- The lowest bar in one half of a folding end rail; it ties the rail's middle post to an outer post.
- Datum: the rail's hinge axis, on which this bar lies, and the middle post's side face.
- The outer post's side face is 225 mm away. Both faces are flat and 25 mm deep, fore and aft, with corners rounded to 4 mm.
- The rail folds back through 91° about the axis.
- Towing lugs reach up to 16 mm below the axis.
- Load: a rescuer stepping on it while loading, 1 kN at the middle.
- Rain, mud and boots. 600 a year.

Lying on the hinge axis, a round bar only turns in place when the rail is folded. It keeps the same distance from the lugs at every angle, which a square one wouldn't.

I choose steel tube, 25 mm outside with a 2 mm wall. It is as wide as the posts are deep, and clears the lugs by 16 - 12.5 = 3.5 mm. A boot at the middle gives 1,000 x 225 / 4 = 56 N m. With a section modulus of 770 mm³ that is 73 MPa, without counting the help of the welded ends.

Both post faces are flat over their middle 25 - 2 x 4 = 17 mm, where the tube's end bears, so it needs no notching: it is sawn square to 225 mm and welded at both ends. Fore and aft it overhangs the posts' rounded corners, with a gap that grows from 0.5 mm at the bore to 4 mm at the outside. The weld has to run all round and fill these gaps, or rain gets in. S235 welds readily to the posts.

The model, in CadQuery:

```python
"""Rail bottom tube."""

import cadquery as cq

GATE_HALF = 300
POST_W = 50
POST_Y = GATE_HALF - POST_W / 2
GATE_TUBE_D = 25
GATE_TUBE_WALL = 2
GATE_BAY = POST_Y - POST_W
outside = GATE_TUBE_D
bore = GATE_TUBE_D - 2 * GATE_TUBE_WALL
length = GATE_BAY

result = (
    cq.Workplane("XY")
    .circle(outside / 2)
    .circle(bore / 2)
    .extrude(length)
)
```
